All the water of a suction pool cleaner, 4.5 m³/h with sand and leaves in it, passes this rotor. It drives a gear train that slowly turns the hose.

Datum: rotor axis = z; the housing's seam is z = 0.
- Housing inside: radius 30, from z = −19 to 13. A fixed edge reaches within 29 mm of the axis.
- Grit of 3 mm must pass, and larger dirt needs an open way beside the rotor.
- It turns on a fixed sleeve of 7.4 mm, z = −19 to −16, and on a slow 5 mm shaft that runs right through.
- It leaves the housing by an 11.6 mm hole, z = 13 to 15.
- Endwise it is held between the sleeve's shoulder, at z = −19, and the next gear on the shaft, which begins at z = 21.7.
- It drives a 48-tooth wheel, module 0.8, profile shift −0.35, 23.6 mm away, z = 17.1 to 20.1.
- The train asks 2 N mm plus friction, at about 500 rpm.
- 30,000 a year.

The train asks little torque, so the paddles can be small and leave most of the stream free. Eight of them, 2 mm thick and 7 mm wide, reach a 25 mm radius. That leaves 5 mm to the housing and 4 mm to the fixed edge, so 3 mm grit passes. They sit at z = 1 to 8, toward one side, and the 20 mm beside them is the open way for leaves.

Paddles, hub and pinion are one acetal moulding, which runs wet on steel and plastic without grease. It parts through the middle of the paddles, which taper both ways from there. A web of 12 mm radius ties their roots.

The pinion has 11 teeth with a shift of +0.35, which strengthens so small a gear and suits the wheel's −0.35 at 23.6 mm. Its 11.1 mm neck clears the hole. The bore bears on the shaft only over 6.8 mm at the pinion and on the sleeve at the other end; between them it is wider, which saves friction.

The model, in build123d:

```python
"""Rotor."""

import math
from functools import cache
from build123d import *

DRAFT = 0.75
PLAY = 0.2
BORE_PLAY = 0.15
CASE_WALL = 2
NEAR_W = 21
ROTOR_R, ROTOR_W, PADDLES, PADDLE_W, PADDLE_T, ROTOR_WEB_R = 25, 8, 8, 7, 2, 12
SLEEVE_D = 7.4
JOURNAL_L = 7
MODULE = 0.8
PINION_TEETH = 11
SHIFT = 0.35
BACKLASH = 0.25
GEAR_BASE = 16.7
GEAR_STEP = 5
SHAFT_D = 5
PADDLE_MIDDLE = ROTOR_W - PADDLE_W / 2


def slope(length, angle=DRAFT):
    return length * math.tan(math.radians(angle))


def polar(radius, angle):
    return radius * math.cos(math.radians(angle)), radius * math.sin(math.radians(angle))


def peg(diameter, z0, z1, at=(0, 0), draft=DRAFT):
    """A round boss or hole of that diameter at z0, which widens by the draft toward z1."""
    return Plane(origin=(*at, z0), z_dir=(0, 0, z1 - z0)) * Solid.make_cone(diameter / 2, diameter / 2 + slope(abs(z1 - z0), draft), abs(z1 - z0))


def spur(module, teeth, shift=0.0, kept=None, z=0.0, addendum=1.0, dedendum=1.25, lead=()):
    """Involute teeth of 20 degrees, the first on +x; kept: the teeth that a partly toothed wheel has; lead: the addenda of its first teeth."""
    pitch, pressure = module * teeth / 2, math.radians(20)
    base, root = pitch * math.cos(pressure), pitch - module * (dedendum - shift)
    involute = lambda r: math.tan(a := math.acos(min(base / r, 1))) - a
    thick = module * (math.pi / 2 + 2 * shift * math.tan(pressure)) - BACKLASH * module / 2
    half = lambda r: math.degrees(thick / (2 * pitch) + involute(pitch) - involute(r))
    low, kept, edges = max(base, root), list(kept or range(teeth)), []
    for k, following, high in zip(kept, [*kept[1:], kept[0] + teeth], [*lead, *[addendum] * teeth]):
        here, there, tip = 360 * k / teeth, 360 * following / teeth, pitch + module * (high + shift)
        for side in (-1, 1):
            edges.append(Edge.make_three_point_arc(*(polar(r, here + side * half(r)) for r in (low, (low + tip) / 2, tip))))
            if root < low:
                edges.append(Edge.make_line(*(polar(r, here + side * half(low)) for r in (root, low))))
        edges.append(Edge.make_line(polar(tip, here - half(tip)), polar(tip, here + half(tip))))
        edges.append(Edge.make_three_point_arc(*(polar(root, a) for a in (here + half(low), (here + there) / 2, there - half(low)))))
    face = Face(Wire(edges))
    return Pos(0, 0, z) * (face if face.normal_at().Z > 0 else -face)


@cache
def make_rotor():
    """Paddle wheel and first pinion, free on the slow shaft and the fixed sleeve.
    The paddles run 5 mm clear of the housing and 4 mm clear of its fixed edge, and leave a lane of 20 mm beside them"""
    hub, end = 2 * MODULE * (PINION_TEETH / 2 + 1 + SHIFT) + 0.1, CASE_WALL + 0.3 - NEAR_W
    with BuildPart() as part:
        with BuildSketch(Plane.XY.offset(PADDLE_MIDDLE)), PolarLocations(ROTOR_R / 2 + 1.5, PADDLES):
            Rectangle(ROTOR_R - 3, PADDLE_T)
        extrude(amount=PADDLE_W / 2, both=True, taper=0.6)
        with Locations((0, 0, PADDLE_MIDDLE)):
            Cylinder(ROTOR_WEB_R, PADDLE_T)
        add([peg(hub, GEAR_BASE - 0.5, PADDLE_MIDDLE, draft=0.55), peg(SLEEVE_D + 3.4, end, PADDLE_MIDDLE)])
        extrude(spur(MODULE, PINION_TEETH, SHIFT, z=GEAR_BASE - 0.5), amount=GEAR_STEP + 0.5 - PLAY)
        add(peg(SHAFT_D + BORE_PLAY, GEAR_BASE + GEAR_STEP, 0, draft=0.6), mode=Mode.SUBTRACT)
        add(peg(SLEEVE_D + PLAY, end, GEAR_BASE + GEAR_STEP - JOURNAL_L, draft=-0.55), mode=Mode.SUBTRACT)
    return part.part


result = make_rotor()
```
